- Job: carry a tool plate up and down on a dispensing head. x runs down from the middle of the belt clamp, y is from the centre line, and z = 0 is the guide blocks' top.
- Two blocks, centres at x = 40, y = ±30, have M3 threads on a 25 mm square.
- The clamp has M3 threads at (±5, 23). Its head rises to z = 6 over x = ±10, y = -1.5 to 17.
- A fixed cover fills y = ±38.5, z = 7 to 9. The head's walls, y = ±47.5 to ±50, end at z = 7.
- The tool plate's back is at z = 21. It has a tongue 78.95 wide and 1.5 high, and M4 screws at x = 4 and 40, y = ±47.
- At the lowest point a belt tensioner, 20 wide and up to z = 6, enters from below as far as x = 38.
- Buffers 186 mm apart; stroke 100 mm, plus 3 at each end.
- Load: 70 N down, at z = 42. 240 a year.

Length first: 186 - 106 = 80 mm, from x = -10 to 70.

A 6 mm plate joins the blocks under the cover. Two ears pass the cover's edges through a gap only 9 mm wide, with 1 mm free on each side. M4 threads at y = 47 would break out of ears that thin, so above the head's walls they spread to y = ±52. Their inner faces are 79 mm apart and take the tool plate's tongue with 0.05 to 0.11 mm of play, which keeps it straight. At a general ±0.3 mm on both widths the tongue could be 0.55 mm too wide to enter, so the slide's 79 mm is held to +0.03/0 after anodising. The tool plate's designer is asked to hold the tongue's 78.95 mm to 0/-0.03, also after anodising.

The blocks' outer screws lie under the ears, so 9 mm notches across the ears let screw and key in. A slot 22 mm wide from the lower end up to x = 31 clears the tensioner by 7 mm at the lowest point. An open window at the top passes the clamp's head.

70 N acts 21 mm ahead of the tool plate's seat. Over screw rows 36 mm apart that is about 40 N a row. The slide is milled from 6061 plate, tumbled and anodised.

The part in FreeCAD (millimetres):

```python
"""Z slide. x = 0 is the middle of its belt clamp, and the guide blocks' top, the brief's z = 0, is at z = 19 here; two ears pass the cover and spread under the tool plate."""

import FreeCAD as App
import Part
from FreeCAD import Vector

PITCH = {3: 0.5, 4: 0.7, 5: 0.8, 6: 1.0, 8: 1.25}
TAP_DRILL = {3: 2.5, 4: 3.3, 5: 4.2, 6: 5.0, 8: 6.8}
CLEAR = {3: 3.4, 4: 4.5, 5: 5.5, 6: 6.6, 8: 9.0}
COUNTERBORE = {3: 6.2, 4: 7.6, 5: 9.5, 6: 11.0}
SEAT = 3
ROOF = 26
GUIDE_Y = 30
BLOCK_HIGH = 16
BLOCK_HOLES = 25
PLATE_UNDER = SEAT + BLOCK_HIGH
PLATE_TOP = PLATE_UNDER + 6
HEAD_SUNK = 3.2
CLAMP_LONG = 20
CLAMP_FACE = -1.5
CLAMP_BACK = 17
CLAMP_SCREWS = [(-5, 23), (5, 23)]
SLIDE_ENDS, SLIDE_EARS, SLIDE_TOP, SLIDE_BLOCK = (-10, 70), (39.5, 46.5, 52), 40, 40
TOOL_ROWS, TOOL_SCREW_Y = [4 + 36 * i for i in range(4)], 47


def square(side, x=0, y=0):
    return [(x + i * side / 2, y + j * side / 2) for i in (-1, 1) for j in (-1, 1)]


def shifted(spots, x, y=0):
    return [(u + x, v + y) for u, v in spots]


def about(size, middle=0):
    return middle - size / 2, middle + size / 2


def block(xs, ys, zs):
    return Part.makeBox(xs[1] - xs[0], ys[1] - ys[0], zs[1] - zs[0], Vector(xs[0], ys[0], zs[0]))


def drilled(level, spots, d, depth):
    return [Part.makeCylinder(d / 2, depth, Vector(x, y, level - depth)) for x, y in spots]


def tapped(level, spots, m, depth, blind=False):
    holes = drilled(level, spots, m, depth)
    if blind:
        holes += drilled(level, spots, TAP_DRILL[m], depth + 2 * PITCH[m])
    return holes


def counterbored(level, spots, m, depth, sunk):
    return drilled(level, spots, CLEAR[m], depth) + drilled(level, spots, COUNTERBORE[m], sunk)


def rounded(size, radius, place, height):
    """A rectangle with round corners, raised or sunk from a place."""
    x, y, z = place
    body = block(about(size[0], x), about(size[1], y), sorted((z, z + height)))
    return body.makeFillet(radius, [e for e in body.Edges if e.BoundBox.ZLength > abs(height) / 2])


def block_screws(blocks):
    return [spot for x in blocks for y in about(2 * GUIDE_Y) for spot in square(BLOCK_HOLES, x, y)]


def carriage_holes(blocks, clamp, open_end=0):
    """Screws into the blocks and the belt clamp, and the window for the clamp's head."""
    holes = counterbored(PLATE_TOP, block_screws(blocks) + shifted(CLAMP_SCREWS, clamp), 3, PLATE_TOP - PLATE_UNDER, HEAD_SUNK)
    window = (clamp + 5 * open_end, (CLAMP_FACE + CLAMP_BACK - 0.5) / 2, PLATE_UNDER)
    size = (CLAMP_LONG + 5 + 10 * abs(open_end), CLAMP_BACK - CLAMP_FACE + 3.5)
    return holes + [rounded(size, 3.5, window, PLATE_TOP - PLATE_UNDER)]


def edge_seats(x):
    """Opens the seats of a block's outer screws to the edge."""
    spots = [(u, v) for u in about(BLOCK_HOLES, x) for v in about(2 * GUIDE_Y + BLOCK_HOLES + 9)]
    return [rounded((9, 16), 3.5, (u, v, PLATE_TOP), -HEAD_SUNK) for u, v in spots]


inner, neck, outer = SLIDE_EARS
piece = block(SLIDE_ENDS, about(2 * neck), (PLATE_UNDER, SLIDE_TOP))
piece = piece.fuse(block(SLIDE_ENDS, about(2 * outer), (ROOF + 1, SLIDE_TOP))).removeSplitter()

cuts = [block(SLIDE_ENDS, about(2 * inner), (PLATE_TOP, SLIDE_TOP))]  # takes the tool plate's tongue: 79 +0.03/0 after anodising
for x in about(BLOCK_HOLES, SLIDE_BLOCK):
    cuts.append(block(about(9, x), about(2 * outer), (PLATE_TOP, SLIDE_TOP)))
cuts.append(rounded((78, 22), 4.5, (SLIDE_ENDS[1], 0, PLATE_UNDER), PLATE_TOP))  # passes the tensioner
cuts += carriage_holes([SLIDE_BLOCK], 0, open_end=-1)
cuts += edge_seats(SLIDE_BLOCK)
cuts += tapped(SLIDE_TOP, [(x, y) for x in TOOL_ROWS[:2] for y in about(2 * TOOL_SCREW_Y)], 4, 8, blind=True)

for tool in cuts:
    piece = piece.cut(tool)

result = piece.removeSplitter()
Part.show(result)
```
